Seven shafts and a gearmotor need a common rear support in a small gearbox. Positions are (x, z) in mm from the machine's centre line and the bench.

- 608 bearings (22 outside, 7 wide) at (±25.5, 117), (±34, 166), (±50, 212), (-12, 212). They stand 0.5 proud of the front face, slide in by hand, and carry up to 500 N sideways.
- Front bearing plate 24 ahead, on four pillars with spigots 8 across and 3 long: (-65, 138), (65, 143), (-65, 178), (65, 178). M5 screws from behind.
- Gearmotor on the rear face: 22 pilot at (-25.5, 83), four M4 screws on a 40 square, 0.6 kg, 2.5 N m at most.
- A gear's shoulder screw, M6, enters from behind at (12, 212).
- Room: 160 wide, 10 from front face to the nearest turning part behind, apart from that gear.
- Dry, greased in front. Yearly need: 300.

What matters here is the position of the bores, since they set both gear mesh and shaft alignment. A plate of 6061-T6, 8 thick, is cut to outline, then milled and bored.

Bearing seats are 22.01, a sliding fit, and 6.8 deep. A bearing that stands 0.5 proud then has 0.3 of float behind it, so length errors never clamp a shaft. The 500 N spreads over 22 x 6.5: 3.5 MPa. Behind each seat a 16 bore frees the inner ring.

Four tight spigots would fight each other. Only the diagonal pair at (-65, 138) and (65, 178) sits in 8.0 bores; the other two have 8.4.

The motor's pilot goes through at 22, and its M4 holes and the M6 are tapped in the plate. A foot reaches down to z 55 on the motor's side only. Five windows between the bearings take out weight.

CAD program (build123d, mm):

```python
"""Rear plate, drawn lying flat: x and y here are the brief's x and z. Its front face is at z = 0, with the plate below it."""

import math
from build123d import *

REAR_T = 8
SPACERS_AT = [(-65, 138), (65, 143), (-65, 178), (65, 178)]
SPIGOT_D = 8
SPIGOT_SINK = 3.5
M5_HOLE = 5.5
PINION = 17
FORM_GEAR = 51
LOWER_GEAR = 68
UPPER_GEAR = 52
LOWER_CLUTCH = 34
UPPER_CLUTCH = 24
HOUSING_PLAY = 0.01
BEARING_608 = (8, 22, 7)
BEARING_PROUD = 0.5
BEARING_FLOAT = 0.3
RING_RELIEF = 16
PLATE_WING = [(40, 102, 8), (72, 130, 6), (72, 150, 4), (52, 156, 4), (52, 165, 4), (72, 171, 4), (72, 190, 8), (62, 228, 12)]  # right edge of both bearing plates
REAR_FOOT = [(-53, 110, 6), (-53, 55, 6), (4, 55, 6), (4, 99, 6)]
REAR_WINDOWS = [(s * 36, 141.5, 26, 16) for s in (-1, 1)] + [(s * 36, 189.5, 26, 14) for s in (-1, 1)] + [(0, 164, 32, 60)]


def toward(centre, distance, angle):
    """The point at that distance and angle from centre."""
    return centre[0] + distance * math.cos(math.radians(angle)), centre[1] + distance * math.sin(math.radians(angle))


def mesh(a, b):
    """Centre distance of two gears."""
    return (a + b) / 2


FORM_Z = 117
LOWER_Z = 166
FORM_AT = [(s * FORM_GEAR / 2, FORM_Z) for s in (-1, 1)]
LOWER_AT = [(s * LOWER_GEAR / 2, LOWER_Z) for s in (-1, 1)]
UPPER_Z = LOWER_Z + math.sqrt(mesh(LOWER_GEAR, LOWER_CLUTCH) ** 2 - ((LOWER_GEAR - UPPER_CLUTCH) / 2) ** 2)
UPPER_AT = [(s * (UPPER_CLUTCH / 2 + mesh(UPPER_GEAR, UPPER_CLUTCH)), UPPER_Z) for s in (-1, 1)]
ROLLERS_AT = FORM_AT + LOWER_AT + UPPER_AT
CLUTCH_AT, UPPER_IDLER_AT = (-UPPER_CLUTCH / 2, UPPER_Z), (UPPER_CLUTCH / 2, UPPER_Z)
MOTOR_AT = toward(FORM_AT[0], mesh(FORM_GEAR, PINION), -90)
MOTOR_BOLTS = 40
MOTOR_PILOT = 22
MOTOR_SCREWS = [(MOTOR_AT[0] + i * MOTOR_BOLTS / 2, MOTOR_AT[1] + k * MOTOR_BOLTS / 2) for i in (-1, 1) for k in (-1, 1)]
HANGING = (Align.CENTER, Align.CENTER, Align.MAX)


def rounded(corners):
    """A polygon of (x, y) or (x, y, radius) corners."""
    with BuildSketch() as outline:
        with BuildLine():
            Polyline([c[:2] for c in corners], close=True)
        make_face()
        for x, y, radius in (c for c in corners if len(c) == 3):
            fillet(outline.vertices().sort_by_distance((x, y, 0))[0], radius)
    face = outline.sketch.face()
    return Sketch([face if face.normal_at().Z > 0 else -face])


def both_sides(half):
    """The corners of a symmetric outline from those of its right half."""
    return half + [(-c[0], *c[1:]) for c in reversed(half)]


def rear_plate_outline():
    with BuildSketch() as outline:
        add(rounded(REAR_FOOT + both_sides(PLATE_WING)[:-1]))
        for x, y, w, h in REAR_WINDOWS:
            with Locations((x, y)):
                RectangleRounded(w, h, 6, mode=Mode.SUBTRACT)
    return outline.sketch


SEAT_DEPTH, HOUSING_D = BEARING_608[2] - BEARING_PROUD, BEARING_608[1] + HOUSING_PLAY
LEAD_IN = 0.4
REAR_BORES = [(ROLLERS_AT + [CLUTCH_AT], [(HOUSING_D, SEAT_DEPTH + BEARING_FLOAT), (RING_RELIEF, REAR_T)]),
              ([MOTOR_AT], [(MOTOR_PILOT, REAR_T)]),
              (SPACERS_AT[::3], [(SPIGOT_D, SPIGOT_SINK), (M5_HOLE, REAR_T)]),  # two spacers across the diagonal set the plates to each other
              (SPACERS_AT[1:3], [(SPIGOT_D + 0.4, SPIGOT_SINK), (M5_HOLE, REAR_T)])]
REAR_TAPS = [([UPPER_IDLER_AT], 6), (MOTOR_SCREWS, 4)]
outline = rear_plate_outline()
thickness = REAR_T
bores = REAR_BORES
taps = REAR_TAPS

with BuildPart() as plate:
    extrude(outline, amount=-thickness)
    for places, steps in bores:
        with Locations(places):
            for d, depth in steps:
                Cylinder(d / 2, depth, align=HANGING, mode=Mode.SUBTRACT)
            Cone(steps[0][0] / 2, steps[0][0] / 2 + LEAD_IN, LEAD_IN, align=HANGING, mode=Mode.SUBTRACT)
    for places, d in taps:
        with Locations(places):
            Hole(d / 2)

result = plate.part
```
